Drives a small boat's propeller from its motor's coupling, under water, at 6,200 rpm. Torque is 0.04 N m running and 0.1 N m at the motor's current limit.

Positions are mm aft of the coupling hub's fore face.

- 0 to 7: coupling hub, bore 4, with an M3 set screw at 3.5.
- 7.1 to 7.9: loose washer, bore 4.3.
- 7.9 to 15.9 and 100.4 to 108.4: plain bushes, bore 5.
- 16.4 to 18.4: rubber lip seal, 4.6 across when free. The shaft enters it from aft, coupling end first.
- 108.5 to 109.5: loose washer, bore 5.3.
- 109.5 to 126.5: propeller hub. Its bore is 5.1 as far as 114.0, then 4.02.
- The hub has a cross slot 1.8 wide and 2.6 deep in its fore face, for a 1.5 mm pin.
- 126.5 to 131.5: M4 lock nut.

Fresh water and grit; 4,000 a year.

The seal decides the shape. The fore nose is 3.97 mm across, so it passes the 4.6 mm lip without touching, and the set screw's flat lies wholly on it. A cone of about 18 degrees a side then opens the lip gently. All edges are tumbled smooth.

From there the shaft is ground to 4.97 mm for the bushes and the seal. It steps down at 114.0 mm, and the nut pulls the propeller's hub against that shoulder. The 1.5 mm cross hole is at 110.8 mm, so the pin clears the slot's floor by about 0.5 mm and carries torque only. The M4 end stops at 133.4 mm, beyond the nut.

It is turned from 316 stainless for the wet. Beside the 0.5 mm flat there is room for a 3.47 mm circle; at 0.1 N m that circle alone would see 16 x 100/(π x 3.47³) = 12 MPa.

The model, in build123d:

```python
"""Shaft. z points aft from the coupling's end"""

from build123d import *

SEAT_DEPTH = 4.5
SHAFT_D, SHAFT_END_D, SHAFT_THREAD, SHAFT_FLAT, DRIVE_PIN = 4.97, 3.97, 9, 0.5, 1.5
TUBE_Y = (58, 154.5)
BUSH_FLANGE = 2
WASHER_T = 0.8
THRUST_T = 1
COUPLING_HUB = 7
END_PLAY = 0.1
COUPLING_Y = TUBE_Y[1] + BUSH_FLANGE + WASHER_T + END_PLAY
SHAFT_Y = (31, COUPLING_Y + COUPLING_HUB)
PROP_Y = TUBE_Y[0] - BUSH_FLANGE - THRUST_T - END_PLAY
PIN_Y = PROP_Y - 1.3


def turned(points):
    """A solid of revolution about z through (radius, z) points."""
    with BuildPart() as part:
        with BuildSketch(Plane.XZ):
            Polygon(*points, align=None)
        revolve(axis=Axis.Z)
    return part.part


def rounded(corners):
    """A flat face through (x, y, radius) corners."""
    face = Face(Wire.make_polygon([(x, y, 0) for x, y, _ in corners]))
    for x, y, radius in corners:
        if radius:
            face = face.fillet_2d(radius, [face.vertices().sort_by_distance((x, y, 0))[0]])
    return face


SHAFT_L, SHAFT_SEAT = SHAFT_Y[1] - SHAFT_Y[0], SHAFT_Y[1] - PROP_Y + SEAT_DEPTH
FLAT_RUN, FLAT_R, SHAFT_CONE = 5.5, 3, (8, 9.5)  # the flat lies on a nose that passes inside the seal's lip, and a cone of 18 degrees opens the lip

r, end, run_out = SHAFT_D / 2, SHAFT_END_D / 2, SHAFT_L - SHAFT_THREAD
with BuildPart() as shaft:
    add(turned([(0, 0), (end - 0.5, 0), (end, 0.5), (end, SHAFT_CONE[0]), (r, SHAFT_CONE[1]), (r, SHAFT_SEAT), (end, SHAFT_SEAT), (end, run_out), (2, run_out), (2, SHAFT_L - 0.5), (1.5, SHAFT_L), (0, SHAFT_L)]))
    with BuildSketch(Plane.YZ):  # flat for the set screw
        add(rounded([(end - SHAFT_FLAT, -1, 0), (8, -1, 0), (8, FLAT_RUN + FLAT_R, 0), (end - SHAFT_FLAT, FLAT_RUN + FLAT_R, FLAT_R)]))
    extrude(amount=SHAFT_D, both=True, mode=Mode.SUBTRACT)
    with Locations((0, 0, SHAFT_Y[1] - PIN_Y)):
        Cylinder(DRIVE_PIN / 2, 2 * SHAFT_D, rotation=(0, 90, 0), mode=Mode.SUBTRACT)

result = shaft.part
```
